A zoom camera on a polar vehicle's tilting head needs a weatherproof housing round it. Measured from the tilt axis at the housing's inner plane, which passes 2 mm from the head, a 6 mm mounting plate reaches from 82.6 mm behind to 111.6 mm ahead and 51.6 mm up and down. Sponge tape, 1.4 mm when squeezed, seals round its edge. The camera hangs from a shelf whose outer face is 92 mm outboard, with M4 threads 11 mm behind and 60 mm ahead of the axis. Its lens, 46 mm wide, is centred 58 mm outboard and ends 107 mm ahead; it looks through a round window 50 mm across and 3 mm thick. Low sun and driving snow come from the front, at –40 °C. Ten are made a year.

The cover slides on from the side over plate and camera, so it is a deep cap with one open face. Powder-printed PA12, 3 mm thick, needs no tool for ten a year, and the visor and screw wells come with it.

Outside it is 203 mm long, 112 mm high and 106 mm deep. The rim stands 1.4 mm off the plate, the thickness of the squeezed tape.

Two 14 mm pillars inside rest on the shelf. Screws with an O-ring under the head, which seals their holes, sit in 8 mm wells, 9 mm deep, on 5 mm of solid nylon, so they clamp pillar on shelf and leave the walls unstressed.

Round the lens the front thickens to 5 mm. A recess 3 mm deep takes the window flush, and a 2 mm ledge with a 44 mm opening backs it, 4 mm ahead of the lens.

A sloping visor reaches 20 mm past the front to shed snow from the roof. Its lip is 41 mm above the lens's axis and 16 mm above the window's top, so with the camera level it shades only from sun higher than 39° (tan 39° = 16 / 20). Low sun and snow driven level strike the whole window. To cover the window from sun at 20° the visor would have to reach 66 / tan 20° = 181 mm, and would hang in a wide picture; the head must be turned out of low sun and driving snow instead. The outer rear corner is rounded at 30 mm.

The part in CadQuery (millimetres):

```python
"""Cover of the zoom camera. The origin is on the tilt axis at the housing's inner plane; x points ahead, y up and z outboard."""

import cadquery as cq

PRINT_WALL = 3
CAMERA_BACK = -87
CAMERA_FRONT = 116
CAMERA_HALF = 56
DAY_W = 106
CAMERA_HEEL = 30
CAMERA_EDGE = 9
VISOR = 20
CAMERA_PLATE_T = 6
SHELF_T = 6
PILLAR_L = 80
LID_SCREWS = (-11, 60)
LID_SEAT = 5
CAMERA_AXIS = CAMERA_PLATE_T + PILLAR_L - 28  # from the camera plate's inner face
LENS_PORT, WINDOW_D, WINDOW_T = 44, 50, 3

CLEAR = {2.5: 2.9, 3: 3.4, 4: 4.5, 5: 5.5, 6: 6.6, 8: 9, 10: 11, 12: 13.5}  # ISO 273 medium


def camera_form(width, inset):
    """The cover's rounded block, drawn in by inset on every side but shifted down at the open one."""
    return (
        cq.Workplane("XY")
        .box(CAMERA_FRONT - CAMERA_BACK - 2 * inset, 2 * (CAMERA_HALF - inset), width, centered=(False, True, False))
        .translate((CAMERA_BACK + inset, 0, -inset))
        .edges("|Y and >X and >Z")
        .fillet(CAMERA_EDGE + 1 - inset)
        .edges("|Y and <X and >Z")
        .fillet(CAMERA_HEEL - inset)
        .faces("<Y or >Y")
        .edges("not <Z")
        .fillet(CAMERA_EDGE - inset)
    )


def camera_cover(width, visor):
    shelf = CAMERA_PLATE_T + PILLAR_L + SHELF_T
    screws = [(x, 0) for x in LID_SCREWS]
    cover = camera_form(width, 0).cut(camera_form(width, PRINT_WALL))

    bosses = cq.Workplane("XY", origin=(0, 0, shelf)).pushPoints(screws).circle(7).extrude(width - shelf - 1)
    cover = (
        cover.union(bosses)
        .copyWorkplane(cq.Workplane("XY", origin=(0, 0, width)))
        .pushPoints(screws)
        .cboreHole(CLEAR[4], 8, width - shelf - LID_SEAT)
    )

    front = cq.Workplane("YZ", origin=(CAMERA_FRONT, 0, CAMERA_AXIS))
    window_seat = front.circle((WINDOW_D + 10) / 2).extrude(-PRINT_WALL - 2)
    cover = (
        cover.union(window_seat)
        .copyWorkplane(front)
        .pushPoints([(0, 0)])
        .cboreHole(LENS_PORT, WINDOW_D + 0.3, WINDOW_T, 8)
    )

    # groove in the outer face, 0.6 deep
    groove = (
        cq.Workplane("XY")
        .box(1.2, 2 * (CAMERA_HALF - CAMERA_EDGE), 1.2)
        .translate((CAMERA_BACK + CAMERA_HEEL + 14, 0, width))
    )
    cover = cover.cut(groove)

    top = visor * CAMERA_HALF
    shade = (
        cq.Workplane("XY", origin=(0, 0, CAMERA_EDGE))
        .polyline([
            (CAMERA_FRONT - 12, top),
            (CAMERA_FRONT + VISOR, top - visor * 12),
            (CAMERA_FRONT + VISOR, top - visor * 15),
            (CAMERA_FRONT - 2, top - visor * 8),
            (CAMERA_FRONT - 12, top - visor * 2),
        ])
        .close()
        .extrude(width - 2 * CAMERA_EDGE)
    )
    return cover.union(shade)


result = camera_cover(DAY_W, 1)
```
